- This part joins a robot arm's gripper to the forearm at the right side of the wrist, and takes the rod that keeps the gripper pointing 7° below level, however the arm moves.
- Datum: the wrist axis, x forward and z up in the gripper's own frame. The part stands upright.
- Forearm: turns free on an M3 screw at the datum, 0.2 mm outside this part; the screw must be held here.
- Levelling rod: 8 mm wide, turns free on an M3 screw at x 5.7, z 15.3, held here as well.
- Gripper plate: top at z -5.5, 3 mm thick, with a closed slot 3.2 mm wide from x -2.1 to 5.1.
- Clamping collar: underside at z -3, with a slot from x -5.6 to 5.6, which is 3.1 mm deep and open at the collar's outer edge. Screws pull it toward the gripper plate.
- Load: up to 2.5 N from the rod, and the gripper with its payload, 0.6 N.
- It must come out without glue or heat.
- 2,000 a year.

The collar and the gripper plate can hold this part between them, so it needs no screw of its own. It is cut by laser from 3 mm acrylic.

A foot 7 mm long stands in the gripper plate's closed slot and fixes the part fore, aft and sideways. Above it, two ears reach 8.5 mm to each side of the axis. They are 2.5 mm high, which fills the space between plate and collar. The collar's slot is only 11.2 mm long, so it bears on the ears and keeps the foot from lifting out.

The body passes up through that slot and is rounded to a radius of 5.5 mm about the wrist. From there an arm 8 mm wide rises to the levelling rod's pivot, which lies 16.3 mm from the wrist. That lever turns the rod's small force into the moment that holds the gripper at its angle.

Both holes are 2.6 mm, in which M3 screws cut their own thread and stay locked while forearm and rod turn.

The part in FreeCAD (millimetres):

```python
"""Right wrist lug, lying flat: y here is the gripper's z, and z points outward, to the forearm."""

import FreeCAD as App
import Part
from FreeCAD import Vector

SHEET = 3
PILOT = 2.6
TAB_THICK = 2.5
ROD_WIDE = 8
FRONT_PIVOT = Vector(7.5, 14.5, 0)
CLAW_TOP = -5.5
LUG_HALF = 5.5
CLAW_DROOP = 7
LUG_FOOT = (-2, 5)


def holes(diameter, *points):
    return [Part.makeCylinder(diameter / 2, SHEET, point) for point in points]


def patch(x0, x1, y0, y1):
    return Part.makeBox(x1 - x0, y1 - y0, SHEET, Vector(x0, y0, 0))


def slot(start, end, width):
    along = (end - start).normalize() * (width / 2)
    side = Vector(-along.y, along.x, 0)
    edges = [
        Part.LineSegment(start - side, end - side).toShape(),
        Part.Arc(end - side, end + along, end + side).toShape(),
        Part.LineSegment(end + side, start + side).toShape(),
        Part.Arc(start + side, start - along, start - side).toShape(),
    ]
    return Part.Face(Part.Wire(edges)).extrude(Vector(0, 0, SHEET))


def lug():
    """Drawn about the wrist; the collar lies on its ears and keeps its foot in the claw plate."""
    top = Part.makeCylinder(LUG_HALF, SHEET, Vector(0, 0, 0), Vector(0, 0, 1), 180)
    return top.multiFuse([
        patch(-LUG_HALF, LUG_HALF, CLAW_TOP, 0),
        patch(-LUG_HALF - 3, LUG_HALF + 3, CLAW_TOP, CLAW_TOP + TAB_THICK),
        patch(*LUG_FOOT, CLAW_TOP - SHEET, CLAW_TOP),
    ]).removeSplitter()


wrist = Vector(0, 0, 0)
eye = App.Rotation(Vector(0, 0, 1), CLAW_DROOP).multVec(FRONT_PIVOT)

result = lug().fuse(slot(wrist, eye, ROD_WIDE)).removeSplitter()
result = result.cut(holes(PILOT, wrist, eye))

Part.show(result)
```
